Job: the end piece of a 1U server bezel that houses its latch, finger grip and lock point. Millimetres; x outward from the seam with the sheet frame, y from the centre line, z forward from the seating plane.

- Rack ear: up to 0.8 beyond the outer end, which is at x = 29.5.
- Latch: 1.5 sheet at z = 0.85 to 2.35, ending in two pins 2 wide at y = ±18. They slide 5.5 through the outer end; 4.3 N presses the latch outward.
- Button: 20 wide, top at z = 12.2, finger edge at x = 3.5, moving inward.
- Frame: wall insides at y = ±19.6; M2.5 side screws at x = -8.7, z = 3.6. Sloping plates (25°), the wings of a backer welded into the frame, lie above, undersides at z = 11.05 where y = 9.
- Tab and flange: the frame's flat lattice ends in a tab 14 wide at z = 12.5 to 13.7, reaching x = -17.3. Under it the backer turns down into a flange 15.8 wide, at x = -17.4 to -16.2 and down to z = 1.5, which seats the latch's springs. Both need a mouth in the cap's inner end.
- Laptop lock: 3 x 7 slot centred at x = -9.5, for walls of 2.5 to 4.

A 100 N pull goes into both pins. Envelope 43.65 high, 17 deep. Yearly need: 100,000.

This shape has a grip, guides, lugs and a lock wall in one piece, and a thin strip behind each pin takes the pull. Zinc die casting gives both the form and the strength.

The pin slots lie in a 3 mm end wall with 0.15 mm of play, which leaves 0.7 mm of zinc behind them. With 50 N on a 2.75 mm span that is about 70 MPa, too much for a common moulded plastic. Load gathered at the outer edge would raise it towards zinc's yield, so this spot must be tested.

Most walls are 1.5 mm, cored from behind with 2° of draft. The pad is 2.5 mm thick for the lock, whose slot is cast 3.2 x 7.2 mm to stay clear after painting.

The finger window is 22.8 mm wide, with a low crossbar joining the cheeks. A tongue reaches 19.5 mm into the frame, 0.15 mm from each wall and 0.1 mm under the sloping plates. Its lugs are tapped M2.5.

The model, in CadQuery:

```python
"""Latch cap."""

from math import cos, radians, sin, tan
import cadquery as cq

EAR_GAP, END_PLAY = 436, 0.8
PIN_W, PIN_T, PIN_Y, PIN_Z = 2, 1.5, 18, 1.6
CUT_R = 0.6
LATCH_SEAT, PIN_PLAY = 3, 0.15
SHEET = 1.2
SEAM_GAP, WALL_Y = 0.3, 20.8
FACE_Z = 13.7
EAVE_Z = 8.2
SLOPE = 25
SLOT_X = 31
LATTICE_Y, LATTICE_FLARE = 7.5, 1.9
TAB_L, TAB_W = 2.5, 14  # the lattice's ends tuck under the caps
CAP_L, CAP_W, CAP_H, TONGUE_L, EDGE_R, CORNER_R = 29.5, 42, 15, 19.5, 0.35, 0.8
CREST_X, NOSE_SLOPE, LEDGE_STEP = 16.5, 37.5, 0.3
CHEEK_Y, CHEEK_FLARE, CHEEK_LEAN = 17, 4, 12
FINGER_W, LIP_X, RECESS_X, OPENING_W = 22.8, -1.9, -3.7, 23.3
RELIEF_W, RELIEF_H = 21.5, 1.2
CROSSBAR = ((13.3, 0), (13.5, 4.7), (16, 7.1), (24, 7.1), (CAP_L, 4.2))
BUMPER_R = 1.2
LOCK_X, LOCK_SLOT = -9.5, (3.2, 7.2)  # laptop security slot, 3 x 7 clear of the paint, in a wall of 2.5
WALL, PAD_T, INSIDE_R, DRAFT, CORE_DRAFT, PLAY = 1.5, 2.5, 0.3, 1, 2, 0.3
SEAT_GAP, SIDE_GAP = 0.1, 0.15  # round the tongues; powder and paint take 0.085 of it
SCREW_D = 2.5
SIDE_SCREW_X, SIDE_SCREW_Z = -8.7, 3.6
LEAD_IN_D = 3.1
BOSS_W = 5
SIDE_BOSS_Y = 14.6
ARM_NOTCH_X = 8
SEAM_X = (EAR_GAP - END_PLAY - BUMPER_R) / 2 - CAP_L
RIDGE_Y = WALL_Y - (FACE_Z - EAVE_Z) / tan(radians(SLOPE))
SHOULDER = cq.Workplane(cq.Plane((0, RIDGE_Y, FACE_Z), (1, 0, 0), (0, sin(radians(SLOPE)), cos(radians(SLOPE)))))
TONGUE_BED = SHOULDER.workplane(offset=-2 * SHEET - SEAT_GAP)
TONGUE_Y = WALL_Y - SHEET - SIDE_GAP
PIN_BACK = PIN_Z - PIN_T / 2
PIN_FRONT = PIN_Z + PIN_T / 2
SIDES = (1, -1)


def lean(height, angle):
    return height * tan(radians(angle))


def lattice_y(x):
    """Half the width of the lattice; the caps' pads carry this line on."""
    return LATTICE_Y + lean(x - SLOT_X, LATTICE_FLARE)


def outline(points, radius=0):
    sketch = cq.Sketch().polygon([*points, points[0]])
    if radius:
        sketch = sketch.vertices().fillet(radius).reset()
    return sketch


def patch(x0, x1, y0, y1, radius=0):
    """The rectangle between these four lines."""
    return outline([(x0, y0), (x1, y0), (x1, y1), (x0, y1)], radius)


def prism(sketch, z0, z1, taper=0):
    """The sketch at z0, narrowing toward z1."""
    block = cq.Workplane("XY", origin=(0, 0, z0)).placeSketch(sketch).extrude(abs(z1 - z0), taper=taper)
    return block.mirror("XY", (0, 0, z0)) if z1 < z0 else block


def above(plane, offset=0):
    """All the space on the normal's side of the plane."""
    return plane.workplane(offset=offset).rect(10 * CAP_W, 10 * CAP_W).extrude(5 * CAP_W)


def cap_half(wall, taper):
    """Half of the cap's outside (wall = 0), or of the room that leaves this wall inside it."""
    nose = cq.Workplane(cq.Plane((CREST_X, 0, CAP_H), normal=(lean(1, NOSE_SLOPE), 0, 1)))
    flank = cq.Workplane(cq.Plane((0, CHEEK_Y, CAP_H), normal=(-lean(1, CHEEK_FLARE), 1, lean(1, CHEEK_LEAN))))
    side, pad_top = CAP_W / 2 - wall, CAP_H - PAD_T if wall else CAP_H

    # carries the frame's shoulder on, and runs out at the nose
    ledge = (
        prism(patch(-1, CAP_L + 1, 0, CAP_W), 0, CAP_H + 1)
        .intersect(above(SHOULDER, LEDGE_STEP - wall))
        .intersect(above(flank, -wall))
    )

    # seats under the backer's wings, which so take the moment
    tongue = prism(
        patch(wall - TONGUE_L, 2 * WALL, -side, TONGUE_Y - wall, CORNER_R), 0, pad_top, taper
    ).cut(above(TONGUE_BED, -wall))

    # the finger window, open over the crossbar
    crossbar = (
        cq.Workplane("XZ")
        .polyline([(CROSSBAR[0][0], -CAP_H), (2 * CAP_L, -CAP_H), (2 * CAP_L, CROSSBAR[-1][1]), *CROSSBAR[::-1]])
        .close()
    )
    if wall:
        crossbar = crossbar.offset2D(-wall, "intersection")
    finger = prism(
        patch(RECESS_X - wall if wall else LIP_X, 2 * CAP_L, -side, FINGER_W / 2 + wall, CORNER_R), CAP_H, -1, DRAFT
    ).cut(crossbar.extrude(CAP_W, both=True))

    pad = [(x, lattice_y(SEAM_X + x) + lean(CAP_H, taper) - wall - SEAM_GAP) for x in (2 * WALL, wall - TONGUE_L)]
    return (
        prism(patch(wall, CAP_L - wall, -side, side), 0, CAP_H - wall, taper)
        .cut(above(nose, -wall))
        .cut(ledge)
        .union(tongue)
        .union(prism(outline([*pad, *((x, -y) for x, y in pad[::-1])]), 0, pad_top, taper))
        .cut(finger)
        .cut(above(cq.Workplane("XZ")))
    )


def cap_outside():
    """The cap before it is cored out from behind."""
    cap = cap_half(0, DRAFT).mirror("XZ", union=True)
    noses = cap.faces(cq.selectors.ParallelDirSelector(cq.Vector(lean(1, NOSE_SLOPE), 0, 1)))
    corners = cap.edges().filter(lambda e: e.Center().x > CAP_L - 1 and abs(e.Center().y) > PIN_Y)
    crossbar = cap.edges("|Y").filter(lambda e: e.Center().x > 0 and e.Center().z > 1 and e.Length() > RELIEF_W)
    ledges = cap.edges().filter(
        lambda e: abs(e.Center().y) > PIN_Y and e.Center().z > EAVE_Z and e.Length() > TONGUE_L
    )
    cap = cap.faces(">Z").add(noses).edges().add(corners).add(crossbar).add(ledges).fillet(EDGE_R)

    length, width = (size + 2 * lean(PAD_T, CORE_DRAFT) for size in LOCK_SLOT)
    lock = patch(LOCK_X - length / 2, LOCK_X + length / 2, -width / 2, width / 2, CORNER_R)
    return cap.cut(prism(lock, CAP_H, CAP_H - PAD_T, CORE_DRAFT))


def cap_room():
    """What the die's core leaves hollow, round the bosses."""
    grow = lean(CAP_H, CORE_DRAFT)
    pin_seat = (CAP_L - LATCH_SEAT, CAP_L, -PIN_Y)
    side_boss = (SIDE_SCREW_X - BOSS_W / 2, SIDE_SCREW_X + BOSS_W / 2, SIDE_BOSS_Y)
    room = cap_half(WALL, CORE_DRAFT)
    for x0, x1, y in (pin_seat, side_boss):
        room = room.cut(prism(patch(x0 - grow, x1 + grow, y - grow, CAP_W, CORNER_R + grow), CAP_H, 0, CORE_DRAFT))
    return (
        room.edges()
        .filter(lambda e: min(e.Center().y, e.Center().z) > 0.01)
        .fillet(INSIDE_R)
        .mirror("XZ", union=True)
    )


def pin_room():
    """The slots that guide the latch pins."""
    # wider inward, for the radius at the pin's root
    slot = patch(
        PIN_Y - PIN_W / 2 - CUT_R, PIN_Y + PIN_W / 2 + PIN_PLAY, PIN_BACK - PIN_PLAY, PIN_FRONT + PIN_PLAY, PIN_PLAY
    )
    return (
        cq.Workplane("YZ", origin=(CAP_L, 0, 0))
        .placeSketch(slot)
        .extrude(-LATCH_SEAT - PLAY)
        .mirror("XZ", union=True)
    )


def cap_casting():
    cap = cap_outside().cut(cap_room())
    opening_x = RECESS_X - 2 * WALL
    notches = [  # from x, to x, half width, height
        (-CAP_L, TAB_L + CORNER_R - TONGUE_L, TAB_W / 2 + WALL, FACE_Z + SEAM_GAP),  # mouth for the lattice's tab and the backer's flange
        (CROSSBAR[0][0] - 1, CAP_L + 1, RELIEF_W / 2, RELIEF_H),  # relief behind the crossbar
        (opening_x, 0, OPENING_W / 2, CAP_H - PAD_T),  # the button's opening
        (opening_x, ARM_NOTCH_X, SIDE_BOSS_Y, PIN_FRONT + PLAY),  # the slider's arms pass under the cheeks
    ]
    for x0, x1, half, height in notches:
        cap = cap.cut(prism(patch(x0, x1, -half, half), 0, height, DRAFT))
    return cap.cut(pin_room())


cap = cap_casting()
for side in SIDES:  # tapped M2.5
    screw = cq.Plane((SIDE_SCREW_X, side * TONGUE_Y, SIDE_SCREW_Z), normal=(0, side, 0))
    cap = (
        cap.copyWorkplane(cq.Workplane(screw))
        .pushPoints([(0, 0)])
        .cskHole(SCREW_D, LEAD_IN_D, 90, depth=WALL_Y - SIDE_BOSS_Y)
    )

result = cap
```
